Two lamp wires cross an elbow in a loop that must keep its length. On each side of the elbow, this part anchors them where they leave the casting.

- The wires lie in a soft flat-oval sleeve, 2.7 by 1.6 mm, which runs through the middle of the casting's passage.
- The passage is 12.0 by 7.8 mm at its mouth, corner radius 1, and narrows inward by 1 degree on each wall. The sleeve's long side lies along the 12.0.
- The part may not stand out of the mouth. The passage is 26 mm long.
- The elbow turns 180 degrees, many times a day. Sleeve and wires must not creep or be cut.
- It goes in by hand, without tools or adhesive.
- Indoors; 10,000 a year.

The part has to hold by its own squeeze and be kind to insulation, so it is a soft plug. TPE can be injection moulded, with a core pin for the slot.

At its back it measures 12.2 by 8.0 mm, 0.1 mm a side more than the passage. Its sides taper by the same 1 degree, so the squeeze is even over the whole length. A 0.5 mm chamfer at the front helps it start.

The slot is 2.5 by 1.4 mm, 0.2 under the sleeve each way, and the plug presses it shut further once in place. The grip is spread over 4 mm of sleeve, with no sharp edge to cut it. The back sits flush with the mouth.

The part in FreeCAD (millimetres):

```python
"""Wire grip. Its back lies at z = 0, flush with the mouth of the casting's passage; it is drawn at the size that it has before it is pushed in."""

import math

import FreeCAD as App
import Part
from FreeCAD import Vector

DRAFT = 1.0  # on cast and moulded walls that would be straight
WAY_W, WAY_H = 7.8, 12  # the casting's passage, at its mouth
SLEEVE_W = 2.7
SLEEVE_T = 1.6
GRIP_L, GRIP_SQUEEZE = 4, 0.2  # a soft plug anchors sleeve and wires in each casting


def join_arcs(arcs):
    """Closed wire through the arcs, in order, with straight lines between them."""
    edges = []
    for i, arc in enumerate(arcs):
        following = arcs[(i + 1) % len(arcs)]
        start = arc.valueAt(arc.LastParameter)
        end = following.valueAt(following.FirstParameter)
        edges += [arc, Part.makeLine(start, end)]
    return Part.Wire(edges)


def rounded_rectangle(length, width, radius, z):
    x, y = length / 2 - radius, width / 2 - radius
    corners = [(x, y), (-x, y), (-x, -y), (x, -y)]
    return join_arcs([
        Part.makeCircle(radius, Vector(cx, cy, z), Vector(0, 0, 1), 90 * i, 90 * (i + 1))
        for i, (cx, cy) in enumerate(corners)
    ])


def slot(length, width):
    r = width / 2
    x = length / 2 - r
    return join_arcs([
        Part.makeCircle(r, Vector(x, 0, 0), Vector(0, 0, 1), -90, 90),
        Part.makeCircle(r, Vector(-x, 0, 0), Vector(0, 0, 1), 90, 270),
    ])


length, width = WAY_H + GRIP_SQUEEZE, WAY_W + GRIP_SQUEEZE
inset = GRIP_L * math.tan(math.radians(DRAFT))
grip = Part.makeLoft([
    rounded_rectangle(length, width, 1, 0),
    rounded_rectangle(length - 2 * inset, width - 2 * inset, 1 - inset, GRIP_L),
], True, True)
top_edges = [e for e in grip.Edges if e.CenterOfMass.z > GRIP_L - 0.01]
grip = grip.makeChamfer(0.5, top_edges)

passage = Part.Face(slot(SLEEVE_W - GRIP_SQUEEZE, SLEEVE_T - GRIP_SQUEEZE))
grip = grip.cut(passage.extrude(Vector(0, 0, GRIP_L)))

result = grip
Part.show(result)
```
